A 6.7 kg battery is lowered into a spraying drone along two upright posts. Two small supports must carry it, so that its electrical contacts bear no weight.

1. The support stands on a 2 mm deck. The battery must stop 15 mm above the deck's top.
2. The battery has square-sided grooves, 10.6 mm wide, that slide down over the supports. Each groove's closed end lands on one.
3. The groove is open at the battery's side, 0.5 mm short of the support's axis, so just under half of the support is covered.
4. Under the deck, on the same axis, is a plastic post with a 2.8 mm pilot hole, 14 mm deep; the deck's hole is 3.9 mm. The support and the post are to hold each other.
5. A landing at twice the weight puts 66 N on each.
6. Pesticide and water reach it. 1,000 a year.

A round support that slides in a groove is a lathe part, and at 1,000 a year it needs no mould. I turn it from 10 mm acetal rod, which slides well, takes up little water and leaves 0.6 mm of play in the groove. A 0.6 mm chamfer at the top leads the groove on.

Its height is the 15 mm asked for. One 3.5 mm thread-forming screw goes down through support and deck into the post, and holds all three. A 7 mm counterbore sinks its head 12 mm deep, well away from the battery, and leaves a 3 mm floor under it. A 16 mm screw then reaches 11 mm into the post's 14 mm hole.

The counterbore leaves a narrow ring on top, of which the battery covers about 10 mm². At 66 N that is 6.6 MPa, low for acetal.

The part in build123d (millimetres):

```python
"""Battery rest."""

from build123d import *

TAPPING_CLEAR = 3.9
BEAM_H = 50
DECK_T = 2
HALF_H = BEAM_H / 2
DECK_TOP = HALF_H + DECK_T
POST_D = 10
REST_FLOOR, REST_BORE, REST_LEAD = 3, 7, 0.6  # floor under the screw's head, counterbore's diameter, chamfer at the top
NOSE_LOW = 42
REST_H = NOSE_LOW - DECK_TOP
UP = (Align.CENTER, Align.CENTER, Align.MIN)

with BuildPart() as rest:
    Cylinder(POST_D / 2, REST_H, align=UP)
    chamfer(rest.faces().sort_by(Axis.Z)[-1].edges(), REST_LEAD)
    with Locations((0, 0, REST_H)):
        CounterBoreHole(TAPPING_CLEAR / 2, REST_BORE / 2, REST_H - REST_FLOOR)

result = rest.part
```
